A compression spring, 32 mm outside and 23 mm inside, throws open a 10 kV switch, and this part must carry its push to a swinging hammer and keep the spring from buckling. Charged, the spring is 112 mm long and pushes down with 1,030 N; it grows by 66 mm when it fires. The hammer's pin is 10 mm thick, with 6.6 mm between its head and the hammer, and lies 138 mm below the underside of a fixed 8 mm plate that the spring pushes against and that has a slot of 20.6 by 6.6 mm above the pin, while the line of thrust tilts by up to 2°; 200 are made a year.

One flat piece does both jobs: a broad foot that carries the spring, and a tail that guides it. I cut it from 6 mm S355, which leaves 0.6 mm of play on the pin.

The foot has a 10.2 mm eye and widens to 32 mm at a shoulder 31 mm above it, where the spring stands. Its corners are rounded by 1 mm, which leaves the spring's wire about 42 mm² to bear on, so 1,030 N gives 25 MPa.

The hammer sets the shoulder's height. The spring's lowest coil stands out over the hammer beside this flat piece, and at the end of the stroke the hammer's upper edge rises to 29 mm above the pin under the coil's rim. A spring of 112 mm would put the shoulder at 26 mm, where the two collide by almost 3 mm; at 31 mm the coil clears the hammer by 2 mm. That leaves 107 mm for the charged spring, so I've asked its designer to wind it 5 mm shorter, from the same wire and with as many coils, which keeps its push at 1,030 N.

Above the shoulder the tail is 20 mm wide. Its diagonal, 20.9 mm, passes inside the 23 mm spring. It runs on through a slot in the fixed plate and stands 72 mm above it when charged. After the 66 mm stroke 6 mm still show, so the tail can't drop out. The edges slide in the slot and along the spring, so the piece is smoothed in the tumbler before it is zinc-plated.

The model, in CadQuery:

```python
"""Trip rod."""

import cadquery as cq

PLATE_T = 6
LINK_PIN_D = 10
TRIP_SHOULDER = 31  # keeps the spring's lowest coil off the hammer at the end of the stroke
TRIP_ROD_W = 20
TRIP_SEAT_T = 8
TRIP_SPRING_D = 32
TRIP_SPRING_L = 107  # charged

half, tip = TRIP_ROD_W / 2, TRIP_SHOULDER + TRIP_SPRING_L + TRIP_SEAT_T + 72
flank = [(11, -11), (TRIP_SPRING_D / 2, TRIP_SHOULDER), (half, TRIP_SHOULDER), (half, tip)]

piece = (
    cq.Workplane("XZ")
    .polyline(flank + [(-x, z) for x, z in flank[::-1]])
    .close()
    .extrude(PLATE_T / 2, both=True)
)
piece = piece.edges("|Y and (<X or >X)").fillet(1)
piece = piece.edges("|Y and <Z").fillet(10)
piece = piece.edges("|Y and >Z").fillet(6)

pin_hole = cq.Workplane("XZ").circle((LINK_PIN_D + 0.2) / 2).extrude(PLATE_T, both=True)

result = piece.cut(pin_hole)
```
